For the conveyor that takes waste boards out of the cell, I need the side rail on the chain side, 12 a year.

Datum: the conveyor's mid-length and the floor. There are 22 roller places at 214.3 mm pitch, symmetrical about the middle; those at +107 and +964 stay empty for a truck's forks. Axles end against the rail, 496 mm up, and are held by M12 bolts. Roller tops are at 550. Legs 80 mm wide stand against the rail's inner face at -1,950, -1,100, -140, 750, 1,210 and 2,140; their tops are at 435. A chain guard is screwed on with M6 at 490 mm height, at ±214, ±857, ±1,500 and ±2,143. A drive cover reaches up to 371. A pile weighs up to 1.8 t and is 2,770 long.

The rail has to overlap the legs, hold the axles and stay below the boards. Flat bar 140 x 10 mm, set from 380 to 520 mm above the floor, does this. It gives 55 mm of overlap for welding, leaves 17 mm of steel above the axle holes, ends 30 mm below the roller tops, and clears the drive cover by 9 mm.

Load is modest. Half the pile is 3.2 N/mm, and the longest gap between legs is 960 mm: 369 N m, or 14 MPa at a drilled section.

Length is 22 pitches, 4,715 mm, in one piece of S235. Since the outline is just a bar, it is sawn from stock rather than cut from sheet.

A jig places twenty 13.5 mm axle holes and eight M6 threads. The threads fall midway between roller places, so they never meet an axle bolt.

The model, in CadQuery:

```python
"""Outfeed rail. The origin is the bar's centre, at the conveyor's mid-length and 450 mm above the floor; y is up, and z runs along the conveyor."""

import cadquery as cq

SIDES = (-1, 1)
CLEAR = {3: 3.4, 4: 4.5, 5: 5.5, 6: 6.6, 8: 9, 10: 11, 12: 13.5, 14: 15.5, 16: 17.5, 20: 22}
DECK_TOP = 550
ROLLER_D = 108
LINK_PITCH = 15.875
ROLLER_PITCH, ROLLER_Z = 13.5 * LINK_PITCH, DECK_TOP - ROLLER_D / 2
OUTFEED_PLACES = 22
FORK_PLACES = (11, 15)
OUTFEED_L, OUTFEED_TABS = OUTFEED_PLACES * ROLLER_PITCH, [k * ROLLER_PITCH for k in (-4.5, -1.5, 1.5, 4.5)]
OUTFEED_YS = [(k - (OUTFEED_PLACES - 1) / 2) * ROLLER_PITCH for k in range(OUTFEED_PLACES)]
OUTFEED_ROLLER_YS = [y for k, y in enumerate(OUTFEED_YS) if k not in FORK_PLACES][::-1]
RAIL_T, RAIL_H, RAIL_Z = 10, 140, 380
GUARD_SCREW_Z = 490


def guard_screw_ys(length, tabs):
    return [s * length / 4 + y for s in SIDES for y in tabs]


rail = cq.Workplane("XY").box(RAIL_T, RAIL_H, OUTFEED_L)
for d, z, ys in ((CLEAR[12], ROLLER_Z, OUTFEED_ROLLER_YS), (6, GUARD_SCREW_Z, guard_screw_ys(OUTFEED_L, OUTFEED_TABS))):
    holes = (
        cq.Workplane("YZ")
        .pushPoints([(z - RAIL_Z - RAIL_H / 2, y) for y in ys])
        .circle(d / 2)
        .extrude(RAIL_T, both=True)
    )
    rail = rail.cut(holes)

result = rail
```
